Four thin motor leads run along a robot's forearm axis and twist as the forearm turns ±180°. They must be tied down at both ends of the twisting length, about 360 mm apart. One design should serve both ends: two per robot, 600 a year.

Measured from the forearm's axis, each end has a flat seat square to it with an M4 thread 48 mm out. At one end the seat is a slot 12 mm wide with a round end about the thread, and only 5 mm of height is free above it between 41 and 46 mm from the axis. The leads form a bundle 10.4 mm square, centred on the axis. A standard 4.8 mm cable tie holds them.

The pull is only that of the twisting leads, but it repeats for years. Nothing may cut their jackets.

An L of 2 mm steel strip reaches from the thread to the leads. The foot is 10 mm wide, so it drops into the 12 mm slot, and its end is rounded about the screw hole. Sheet and a low M4 button head together take 4.2 mm of the 5 mm free.

The tongue stands up 5.2 mm from the axis, half the bundle's width, so the leads lie against it without being pushed off centre. It is 17 mm high. From 9 to 14 mm up, notches narrow it to 7 mm; the 4.8 mm tie sits in them and cannot creep along as the leads twist.

Laser cutting and one bend make it, with no tooling. The inner bend radius equals the sheet's thickness. Tumbling then rounds all edges, which matters more here than strength, and zinc plating covers them. A single screw is enough, because the slot or the clamped foot resists the small turning pull.

The part in FreeCAD (millimetres):

```python
"""Lead bracket."""

import math
import FreeCAD as App
import Part
from FreeCAD import Vector

CLEAR = {3: 3.4, 4: 4.5, 5: 5.5, 6: 6.6, 8: 9, 10: 11, 12: 13.5, 16: 18}

LEAD_BUNDLE, LEAD_BRACKET, LEAD_BRACKET_T, LEAD_BRACKET_OUT = 10.4, (10, 17), 2, 48  # the bundle's side; the bracket's width and height, and its screw from the axis
TIE_AT = 9
TIE_WAIST = (7, 5)

(width, height), t, y = LEAD_BRACKET, LEAD_BRACKET_T, -LEAD_BUNDLE / 2


def tie_notches(start):
    """The notches in both edges of a lead bracket's tongue, which keep the tie on."""
    waist, length = TIE_WAIST
    across = width - waist
    return [Part.makeBox(across, t, length, Vector(x - across / 2, y - t, start)) for x in (-width / 2, width / 2)]


def profile():
    """The bent strip's side face, at x = -width / 2."""
    def point(py, pz):
        return Vector(-width / 2, py, pz)

    def bend(radius, *angles):
        return Part.Arc(*[point(y - 2 * t + radius * math.cos(math.radians(a)),
                                2 * t + radius * math.sin(math.radians(a))) for a in angles]).toShape()

    return Part.Face(Part.Wire([
        Part.makeLine(point(-LEAD_BRACKET_OUT, 0), point(y - 2 * t, 0)),
        bend(2 * t, -90, -45, 0),
        Part.makeLine(point(y, 2 * t), point(y, height)),
        Part.makeLine(point(y, height), point(y - t, height)),
        Part.makeLine(point(y - t, height), point(y - t, 2 * t)),
        bend(t, 0, -45, -90),
        Part.makeLine(point(y - 2 * t, t), point(-LEAD_BRACKET_OUT, t)),
        Part.makeLine(point(-LEAD_BRACKET_OUT, t), point(-LEAD_BRACKET_OUT, 0)),
    ]))


screw = Vector(0, -LEAD_BRACKET_OUT, 0)
bracket = profile().extrude(Vector(width, 0, 0))
bracket = bracket.fuse(Part.makeCylinder(width / 2, t, screw)).removeSplitter()
for notch in tie_notches(TIE_AT):
    bracket = bracket.cut(notch)
bracket = bracket.cut(Part.makeCylinder(CLEAR[4] / 2, t, screw))

result = bracket.removeSplitter()
Part.show(result)
```
